Design the outer body of a folding rotor blade for a drone. The rotor has two blades and turns anticlockwise seen from above, at up to 2,400 rpm. Each blade lifts up to 170 N.

It pivots on an 11.8 mm sleeve, 55 mm from the rotor axis, between washers that leave it 13 mm of height. A wave washer under the lower one yields up to 0.4 mm when the nylon swells. The next rotor's axis is 1,419 mm away and its disc is the same size, so keep the tip within 700 mm of the axis.

A finished nylon core lies inside. From the pivot out to 469 mm it fills 30 % of the local thickness, between 12 and 64 % of the chord. Round the pivot it is a disc 28 mm wide and 4.4 mm thick. Eight 3 mm pips on it reach the blade's surface.

Sun, rain and moist air; 600 a year.

Twist and taper over the whole length call for moulding. PA6-GF30 bonds to the nylon core and stands the weather. The core keeps the second shot thinner: 4.2 mm above and below it at the 12 mm neck, instead of one thick mass that would leave voids. Behind the core, from the neck to about 70 mm, the second shot is still 6 to 7 mm thick and may leave voids. Saw the first mouldings through there before any blade is spun; if they show voids, the core must taper on back to 80 % of the chord, which leaves about 4 mm.

The eye is 36 mm wide and 13 mm thick with a 12 mm bore. From it the blade widens to a 92 mm chord at 120 mm, then narrows to 32 mm at the tip, 685 mm from the rotor axis. Pitch falls from 20 to 6 degrees, because the outer part moves faster. From 120 to 470 mm the thickness stays near a tenth of the chord for stiffness in twist, against flutter.

At 2,400 rpm a 290 g blade pulls 0.29 x 251² x 0.297 = 5.4 kN. Just outside the eye, core and body together have about 250 mm2, so 22 MPa. Bending at the neck and flutter of a moist blade are still to be tested on a spin stand.

The part in build123d (millimetres):

```python
"""Anticlockwise blade."""

import math
from collections import namedtuple
from functools import cache
from build123d import *

Bore = namedtuple("Bore", "at along d depth kind", defaults=["plain"])  # kind: plain, one wall, ream, blind ream, tap, blind tap
UP = (0, 0, 1)
PITCH = {3: 0.5, 4: 0.7, 5: 0.8, 6: 1, 8: 1.25, 18: 1, 42: 3}
PIVOT_D = 12
ROOT_R = 18
ROOT_T = 13
BLADE = [  # from the pivot: x, leading edge, chord, thickness, pitch, rise
    (8, 14, 28, 12, 0, 0), (35, 16, 33, 12, 5, 0), (70, 20, 58, 10, 15, 0), (120, 24, 92, 8.5, 20, 0), (200, 24, 87, 8, 16, 1),
    (330, 22, 73, 7.2, 12, 2), (470, 19, 58, 5.5, 9, 3), (585, 16, 46, 3, 7, 4), (630, 5, 32, 2, 6, 4)]
BLADE_EDGE, BLADE_SECTIONS, FOIL_STATIONS = 1, 28, (1, 0.8, 0.6, 0.4, 0.22, 0.1, 0.03, 0)
CORE_SHARE, CORE_SECTIONS, CORE_STATIONS, CORE_EYE = 0.3, 21, (0.64, 0.46, 0.28, 0.12), (14, 4.4)  # share of the thickness
CORE_PIP_D, CORE_PIPS = 3, [(x, y) for x in (110, 220, 330, 440) for y in (-10, 6)]  # they centre the core in the second mould


def cos(angle):
    return math.cos(math.radians(angle))


def tan(angle):
    return math.tan(math.radians(angle))


def outline(points, radius=0):
    area = sum(a[0] * b[1] - a[1] * b[0] for a, b in zip(points, [*points[1:], points[0]]))
    with BuildSketch() as sketch:
        Polygon(*(points if area > 0 else points[::-1]), align=None)
        if radius:
            fillet(sketch.vertices(), radius)
    return sketch.sketch


def turned(profile):
    """A solid about z from its half section (radius, z)."""
    with BuildPart() as part:
        with BuildSketch(Plane.XZ):
            add(outline(profile))
        revolve(axis=Axis.Z)
    return part.part


def pilot_depth(bore):
    return bore.depth + 3 * PITCH[bore.d]


def drill(bores):
    """Cuts holes in the part being built. A blind thread has its pilot hole below it."""
    sizes = [(bore, bore.d, bore.depth) for bore in bores]
    sizes += [(bore, bore.d - PITCH[bore.d], pilot_depth(bore)) for bore in bores if bore.kind == "blind tap"]
    add([Solid.make_cylinder(d / 2, depth, Plane(bore.at, z_dir=bore.along)) for bore, d, depth in sizes], mode=Mode.SUBTRACT)


def across(at, along, d, span):
    """A hole right through a tube or bar of width `span`, centred on `at`."""
    along = Vector(along).normalized()
    return Bore(Vector(at) - along * (span / 2), along, d, span)


def foil_point(row, station, face):
    """A point of a cambered NACA four-digit section; face is 1 above, -1 below, 0 on the camber line."""
    _, lead, chord, thickness, pitch, rise = row
    u = station
    half = 5 * (thickness - BLADE_EDGE) * (0.2969 * math.sqrt(u) - 0.126 * u - 0.3516 * u ** 2 + 0.2843 * u ** 3 - 0.1036 * u ** 4) + BLADE_EDGE / 2
    camber = 0.018 * min(pitch, 8) * chord * u * (1 - u)
    y = lead - u * chord * cos(pitch)
    return y, rise + y * tan(pitch) + camber + face * half


def blade_rows():
    """Sections at even steps, on curves that pass through the rows of BLADE and never overshoot them."""
    rates = [[(v - u) / (b[0] - a[0]) for u, v in zip(a, b)] for a, b in zip(BLADE, BLADE[1:])]
    slopes = [rates[0], *([2 * p * q / (p + q) if p * q > 0 else 0 for p, q in zip(a, b)] for a, b in zip(rates, rates[1:])), rates[-1]]
    for i in range(BLADE_SECTIONS):
        x = BLADE[0][0] + (BLADE[-1][0] - BLADE[0][0]) * i / (BLADE_SECTIONS - 1)
        k = sum(row[0] < x for row in BLADE[1:-1])
        h = BLADE[k + 1][0] - BLADE[k][0]
        t = (x - BLADE[k][0]) / h
        yield [(1 + 2 * t) * (1 - t) ** 2 * a + t * (1 - t) ** 2 * h * p + t * t * (3 - 2 * t) * b + t * t * (t - 1) * h * q
               for a, b, p, q in zip(BLADE[k], BLADE[k + 1], slopes[k], slopes[k + 1])]


def foil(rows, faces):
    """A loft through sections; faces(row) gives the points of a section's upper and lower side."""
    with BuildPart() as part:
        for row in rows:
            upper, lower = faces(row)
            with BuildSketch(Plane.YZ.offset(row[0])):
                with BuildLine():
                    add([Edge.make_spline(points, parameters=list(range(len(points)))) for points in (upper, lower)])
                    Line(upper[0], lower[0])
                    Line(upper[-1], lower[-1])
                make_face()
        loft()
    return part.part


def blade_eye(radius, thickness):
    half = thickness / 2
    return turned([(0, -half), (radius - half * tan(1), -half), (radius, 0), (radius - half * tan(1), half), (0, half)])


PIVOT_BORE = across((0, 0, 0), UP, PIVOT_D, ROOT_T)


@cache
def blade_body():
    """Solid, and about a tenth of its chord thick from 120 to 470 mm: 22 N m a radian to three quarters of the radius. Flutter is still to be tested."""
    with BuildPart() as part:
        add(foil(blade_rows(), lambda row: ([Vector(foil_point(row, u, face)) for u in FOIL_STATIONS] for face in (1, -1))))
        add(blade_eye(ROOT_R, ROOT_T))
        drill([PIVOT_BORE])
    return part.part


@cache
def core_room():
    with BuildPart() as part:
        add(foil(list(blade_rows())[:CORE_SECTIONS],
                 lambda row: ([Vector(foil_point(row, u, 0)) + (0, face * CORE_SHARE * row[3] / 2) for u in CORE_STATIONS] for face in (1, -1))))
        add(blade_eye(*CORE_EYE))
        with Locations(*CORE_PIPS):
            Cylinder(CORE_PIP_D / 2, 3 * ROOT_T)
    return part.part


@cache
def make_ccw_blade():
    # Moulded over a core of the same nylon, which thins the second shot above and below it, but not behind it
    with BuildPart() as part:
        add(blade_body())
        add(core_room(), mode=Mode.SUBTRACT)
    return part.part


result = make_ccw_blade()
```
